Six TO-220F power parts lie on their backs in a cast pocket and pass their current to five wires through this circuit board, which touches their 4.6 mm thick cases and is then buried in resin poured from above. From the pocket's centre, their legs (0.9 x 0.6 mm, three at 2.54 mm) rise at x = ±2 mm in rows at y = -18, 0 and 18 mm. The cases are 10.2 mm wide and run outward from x = ±5.2 mm; thin ears with a hole at x = ±17.8 mm leave a hollow under the board.

M3 screws hold it at (0, -9) and (-2, 9) mm. The pocket is 43.9 x 53.1 mm at this level, and a rubber lip reaches to y = -24.6 mm. The wires have 2 mm of bare strand across, must stick out 1 mm below, and leave toward -y. Yearly need: 30,000.

Plain 1.6 mm FR4 is enough, because the heat leaves through the backs of the power parts and none has to cross the board.

The outline is 43 x 48 mm with 1.5 mm corners. That leaves about 0.45 mm to the pocket at each end and 0.6 mm to the rubber lip.

The cases touch the underside, so a wire end poking through above one would hit it. All five wire holes therefore lie at y = ±9 mm, in the gaps between the rows. They are 2.3 mm for 2 mm of strand.

Leg holes are 1.45 mm, because a 0.9 x 0.6 mm leg measures 1.08 mm across its corners. Screw holes are 3.4 mm. Resin rising under the board would trap air in the hollow over each ear, so a 3 mm vent sits above every ear hole. The board is cut and drilled in panels.

The part in OpenSCAD (millimetres):

```openscad
// Board.

$fn = 96;

SCREWS = [[0, -9], [-2, 9]];
SCREW_HOLE_D = 3.4;
BOARD_L = 43;
BOARD_W = 48;
BOARD_T = 1.6;
BOARD_R = 1.5;
VENT_D = 3;
EAR_HOLE_X = 15.8;
LEG_PITCH = 2.54;
LEG_HOLE_D = 1.45;
ROWS = [18, 0, -18];  // U, V, W
LEG_X = 2;
WIRE_HOLES = [
    [-17.5, 9],   // U
    [-8, -9],     // PLUS
    [17.5, 9],    // V
    [11.5, -9],   // MINUS
    [17.5, -9]    // W
];
WIRE_HOLE_D = 2.3;

module holes(places, d) {
    for (p = places)
        translate(p) circle(d = d);
}

// thyristors on the right, diode pairs on the left
module at_packages() {
    for (y = ROWS, angle = [0, 180])
        translate([0, y]) rotate(angle) translate([LEG_X, 0]) children();
}

linear_extrude(BOARD_T)
    difference() {
        offset(r = BOARD_R)
            square([BOARD_L - 2 * BOARD_R, BOARD_W - 2 * BOARD_R], center = true);
        holes(WIRE_HOLES, WIRE_HOLE_D);
        holes(SCREWS, SCREW_HOLE_D);
        at_packages() {
            // they let the air out as the resin rises
            translate([EAR_HOLE_X, 0]) circle(d = VENT_D);
            holes([for (i = [-1:1]) [0, i * LEG_PITCH]], LEG_HOLE_D);
        }
    }
```
